The part spreads vacuum over a carton gripper's suction plate and carries that plate. Datum: middle of its top face, mm.
- Adapter above, 85 across: spigot 31.46 x 2.5, pin 6 at x = 25 standing 3 proud, air outlet 5 wide at x = -37. Four M6 screws on a 50 circle, at x = ±17.7, y = ±17.7, go up through the part; each head with its sealing ring is 7 high.
- Suction plate below, 200 x 120: M3 threads at x = ±48 and ±92, y = ±55.5, and at x = ±95.5, y = 0. Its nozzles lie at x = ±24 and ±72, y = ±28. It must come off from above, for new foam.
- A swivel ring round the adapter, 112 across, lies 0.25 over the top, which turns under it. Its hose elbow sweeps over the top with 0.9 clearance.
- 70 kPa of vacuum; 190 N down, 190 N sideways.
- Carton dust; 400 a year.

The gripper counts against the arm's payload and needs sealing faces, so the body is milled from 6061 plate: 200 x 120 mm like the suction plate, and 15 mm high.

A chamber of 176 x 96 mm lies over all eight nozzles. It is 8 mm deep, because the M6 heads and their sealing rings take 7 mm. The roof above is 7 mm thick and takes the 3 mm pilot and the 4 mm pin hole without breaking through.

The rim is 12 mm wide. It holds a groove, 2.5 mm wide and 1.5 mm deep, for a 2 mm sealing cord, with the ten M3 screws outside it so that their holes cannot leak into the chamber. These screws go in from above, and their heads are sunk 4.5 mm, under the path of the elbow. A shallow recess round the air outlet takes a small O-ring.

CAD program (FreeCAD, mm):

```python
"""Gripper body, drawn upside down: its top face lies at z = 0, and z runs down to the carton."""

import math
import FreeCAD as App
import Part
from FreeCAD import Vector

CLEAR = {3: 3.4, 4: 4.5, 5: 5.5, 6: 6.6, 8: 9, 10: 11, 12: 13.5, 16: 18}
GROOVE = {1.5: (2.5, 1.1), 2: (2.7, 1.5), 2.5: (3.4, 1.9)}  # face groove for an O-ring's cord: width, depth; of that for 1.5 only the depth is used here, for the recess round the air outlet


def polar(r, degrees, about=(0, 0)):
    return about[0] + r * math.cos(math.radians(degrees)), about[1] + r * math.sin(math.radians(degrees))


def ring(pcd, count, start=0):
    return [polar(pcd / 2, start + 360 * k / count) for k in range(count)]


def corners(w, h):
    return [(i * w / 2, j * h / 2) for i, j in ((1, 1), (-1, 1), (-1, -1), (1, -1))]


def oblong(w, h, r):
    return [(*p, r) for p in corners(w - 2 * r, h - 2 * r)]


def sunk(at, d, depth):
    return [Part.makeCylinder(d / 2, depth, Vector(x, y, 0)) for x, y in at]


def drilled(at, screw, depth):
    return sunk(at, CLEAR[screw], depth)


def reamed(at, d, depth):
    return sunk(at, d, depth) + sunk(at, d - 0.2, depth + 1)


def seat(d, depth):
    return [Part.makeCylinder(d / 2, depth), Part.makeCone(d / 2 + LEAD, d / 2, LEAD)]


LEAD = 0.6
TOOL_RING, TOOL_PIN = ring(50, 4, 45), [(25, 0)]
GRIP_L = 200
GRIP_W = 120
GRIP_H = 15
GRIP_ROOF = 7
GRIP_RIM = 12
GRIP_R = 6
VACUUM_WAY_R, WAY_O_RING = 37, (6, 1.5)
ADAPTER_WAY = [(-VACUUM_WAY_R, 0)]
GRIP_OUTLINE, GRIP_CHAMBER = oblong(GRIP_L, GRIP_W, GRIP_R), oblong(GRIP_L - 2 * GRIP_RIM, GRIP_W - 2 * GRIP_RIM, 10)
CORD = oblong(GRIP_L - 18, GRIP_W - 18, 13)
CORD_GROOVE = (2.5, 1.5)
GRIP_SCREWS = [(x, y) for y in (-55.5, 55.5) for x in (-92, -48, 48, 92)] + [(95.5, 0), (-95.5, 0)]
GRIP_PILOT = seat(31.5, 3)
GRIP_PIN = reamed(TOOL_PIN, 6.1, 4)
GRIP_BOLTS = drilled(TOOL_RING, 6, GRIP_ROOF)
GRIP_WAY = sunk(ADAPTER_WAY, 5, GRIP_ROOF)
GRIP_WAY_SEAL = sunk(ADAPTER_WAY, WAY_O_RING[0] + 2 * WAY_O_RING[1], GROOVE[WAY_O_RING[1]][1])
GRIP_PLATE = drilled(GRIP_SCREWS, 3, GRIP_H)  # unscrewed from above, plate and foam come off together
GRIP_PLATE_SPOTS = sunk(GRIP_SCREWS, 6, 4.5)  # their heads pass under the swivel's elbow


def outline(circles, z=0):
    """The face inside those circles and their tangents."""
    arcs = [[Vector(*polar(r, 90 * k + turn, (x, y)), z) for turn in (0, 45, 90)] for k, (x, y, r) in enumerate(circles)]
    edges = []
    for a, b in zip(arcs, arcs[1:] + arcs[:1]):
        edges += [Part.Arc(*a).toShape(), Part.makeLine(a[2], b[0])]
    return Part.Face(Part.Wire(edges))


grip = outline(GRIP_OUTLINE).extrude(Vector(0, 0, GRIP_H))
grip = grip.cut(outline(GRIP_CHAMBER, GRIP_ROOF).extrude(Vector(0, 0, GRIP_H)))

outer, inner = [
    outline([(x, y, r + side * CORD_GROOVE[0] / 2) for x, y, r in CORD], GRIP_H).extrude(Vector(0, 0, -CORD_GROOVE[1]))
    for side in (1, -1)
]
grip = grip.cut(outer.cut(inner))

for holes in (GRIP_PILOT, GRIP_PIN, GRIP_BOLTS, GRIP_WAY, GRIP_WAY_SEAL, GRIP_PLATE, GRIP_PLATE_SPOTS):
    for hole in holes:
        grip = grip.cut(hole)

result = grip.removeSplitter()
Part.show(result)
```
